Design the clockwise blade (seen from above) of a two-bladed drone rotor 1375 mm across. It must lift up to 160 N and run at up to 2500 rpm without flutter. It turns for folding on a steel bush of 11.9 mm diameter, 48 mm from the rotor's axis, between two 36 mm friction washers whose faces are 15 mm apart and which a spring presses on it with 530 N. It swings 126° back and 120° forward. In forward flight its bending reverses once a turn. Blades will be broken by customers and must be cheap to replace; they see rain, grit and −20 to 45 °C. 16,000 a year.

Cheap replacement at this volume points to injection moulding, in nylon with 30% glass for stiffness and toughness. Moulding wants even walls, so the thick part is a hollow box from 40 to 455 mm out, with a 2.1 mm back. It opens to the belly, where a rebate takes a bonded cover.

The chord grows to 88 mm, 150 mm from the pivot, and falls to 19 mm at the tip. The pitch falls from 19° to 7°, as the outer part moves faster. Outboard, the thickest place lies only a fifth of the chord back, which brings the twisting axis near the line of lift and delays flutter; that still needs a spin test.

The eye is 42 mm across and 15 mm thick, reamed to 12 mm. Eye and shank are cored from below by slots 2.1 mm wide at the mouth, leaving ribs along the blade to carry the bending. At about 0.2 kg the blade pulls some 4 kN at the pivot.

CAD program (CadQuery, mm):

```python
"""Blade CW. The origin lies on the pivot's axis, halfway up the eye; x runs outward along the blade, z up."""

import math
import cadquery as cq

SIDES = (1, -1)
DRAFT = 1.5


def sin(degrees):
    return math.sin(math.radians(degrees))


def cos(degrees):
    return math.cos(math.radians(degrees))


def tan(degrees):
    return math.tan(math.radians(degrees))


ROTOR_D = 1375
PIVOT_R = 48
ROOT_T = 15
ROOT_R = 21
BUSH_D = 12
BLADE_ROWS = [(8, 36, 13.2, 0, 0.5, 0.4), (34, 40, 12.8, 1, 0.5, 0.38), (62, 52, 10.6, 8, 0.46, 0.32), (100, 73, 10.6, 17, 0.42, 0.24),
              (150, 88, 11, 19, 0.4, 0.2), (220, 87, 10.6, 16, 0.4, 0.2), (300, 79, 9.6, 13, 0.4, 0.2), (400, 66, 7.8, 10.5, 0.4, 0.2), (500, 53, 5.7, 8.5, 0.4, 0.2),
              (570, 42, 4.2, 7.5, 0.38, 0.2), (615, 31, 3, 7, 0.3, 0.2), (ROTOR_D / 2 - PIVOT_R, 19, 1.8, 7, 0.1, 0.2)]
BLADE_HOLLOW, BLADE_REBATE = ((40, 455), 3, 1, -2.1), ((38, 520), 0, -1, 1.6)
ROOT_SLOT_W, ROOT_SLOT_PITCH, EYE_HUB_R, EYE_RIM_R = 2.4, 5.6, 8.7, 17.5
EYE_FLOOR, SHANK_FLOORS = 4, (0.6, 2.4, 3.2, 3.4, 3.2, 2)  # the slots' floors follow the blade's back
LAP_RIB = (40, 2.4)  # four of the shank's ribs run on into the box, and the cover's root is bonded to them
BOX_NOSE, BOX_TAIL = 0.03, 0.4  # shares of the chord: ahead of the rebate, and from the thickest place to its rear edge


def pads(points, size, radius, z0, z1, draft=DRAFT):
    """Rounded blocks or pockets, of that size at z0 and narrowing toward z1."""
    plan = cq.Sketch().rect(*size).vertices().fillet(radius)
    return cq.Workplane("XY", origin=(0, 0, z0)).pushPoints(points).placeSketch(plan).extrude(z1 - z0, taper=draft)


def row(count, pitch, y=0, x=0):
    return [(x + (k - (count - 1) / 2) * pitch, y) for k in range(count)]


def blade_point(station, hand, share, face):
    """A point of the section, a share of the chord behind the leading edge; face 1 is the back, -1 the belly, 0 the camber line."""
    x, chord, thick, pitch, ahead, crest = station
    half = (thick / 2 - 0.45 * crest) * math.sqrt(share / crest) * (abs(1 - share) / (1 - crest)) ** (0.5 / crest - 0.5) + 0.45 * share
    y, z = (ahead - share) * chord, min(pitch, 8) * 0.018 * chord * share * (1 - share) + face * half
    return cq.Vector(x, hand * (y * cos(pitch) - z * sin(pitch)), y * sin(pitch) + z * cos(pitch))


def shank_cores(hand):
    """Eye and shank are cored from below, between ribs that run unbroken along the blade."""
    cores = cq.Workplane("XY")
    for (y, _), shank_floor in zip(row(len(SHANK_FLOORS), ROOT_SLOT_PITCH), SHANK_FLOORS):
        hub, rim = (math.sqrt(max(r ** 2 - y ** 2, 0)) for r in (EYE_HUB_R, EYE_RIM_R))
        in_eye = [(-rim, -hub, EYE_FLOOR), (hub, rim, EYE_FLOOR)] if hub else [(-rim, rim, EYE_FLOOR)]
        for start, end, floor in [*in_eye, (hub, BLADE_REBATE[0][0] - 1.5, shank_floor)]:
            cores = cores.union(pads([((start + end) / 2, hand * y)], (end - start, ROOT_SLOT_W), 1.1, -ROOT_T, floor, 1))
    return cores


def blade_skin(hand):
    """hand 1 lifts when it turns anticlockwise, seen from above."""
    sections = []
    for station in BLADE_ROWS:
        points = [blade_point(station, hand, (1 - cos(18 * k)) / (1 - cos(144)), math.copysign(1, k)) for k in range(-8, 9)]
        sections.append(cq.Wire.assembleEdges([cq.Edge.makeSpline(points, parameters=list(range(17))), cq.Edge.makeLine(points[-1], points[0])]))
    return cq.Workplane(obj=cq.Solid.makeLoft(sections))


def blade_room(hand, ends, ledge, face, rise, taper=0):
    """A pocket that opens to the belly."""
    sections, depth = [], 25
    for station in BLADE_ROWS:
        _, chord, thick, pitch, _, crest = station
        front, rear = (share + (side * ledge - 0.3 * (face + 1) * thick * tan(pitch)) / chord for share, side in zip((BOX_NOSE, crest + BOX_TAIL), SIDES))
        floor = [blade_point(station, hand, front + (rear - front) * k * (k + 3) / 54, face) + cq.Vector(0, 0, rise) for k in range(7)]
        rim = [at + cq.Vector(0, side * hand * depth * tan(taper), -depth) for at, side in ((floor[-1], -1), (floor[0], 1))]
        corners = [floor[-1], *rim, floor[0]]
        walls = [cq.Edge.makeLine(a, b) for a, b in zip(corners, corners[1:])]
        sections.append(cq.Wire.assembleEdges([cq.Edge.makeSpline(floor, parameters=list(range(7))), *walls]))
    length = (
        cq.Workplane("XZ")
        .polyline([(x + side * z * tan(taper), z) for x, side in zip(ends, SIDES) for z in (-50, 50)[::side]])
        .close()
        .extrude(100, both=True)
    )
    return cq.Workplane(obj=cq.Solid.makeLoft(sections)).intersect(length)


def blade_moulding(hand):
    eye = (
        cq.Workplane("XZ")
        .polyline([(0, -ROOT_T / 2), (ROOT_R - 0.15, -ROOT_T / 2), (ROOT_R, 0), (ROOT_R - 0.15, ROOT_T / 2), (0, ROOT_T / 2)])
        .close()
        .revolve(360, (0, 0, 0), (0, 1, 0))
    )
    lap_ribs = pads([(BLADE_REBATE[0][0] + LAP_RIB[0] / 2, hand * k * ROOT_SLOT_PITCH) for k in range(-1, 3)], LAP_RIB, 1.1, -ROOT_T / 2, ROOT_T, -1)
    hollow = blade_room(hand, *BLADE_HOLLOW, DRAFT).cut(lap_ribs)
    return (
        eye.union(blade_skin(hand))
        .cut(shank_cores(hand))
        .cut(blade_room(hand, *BLADE_REBATE))
        .cut(hollow)
    )


hand = -1

bush_hole = cq.Workplane("XY").circle(BUSH_D / 2).extrude(ROOT_T, both=True)

result = blade_moulding(hand).cut(bush_hole)
```
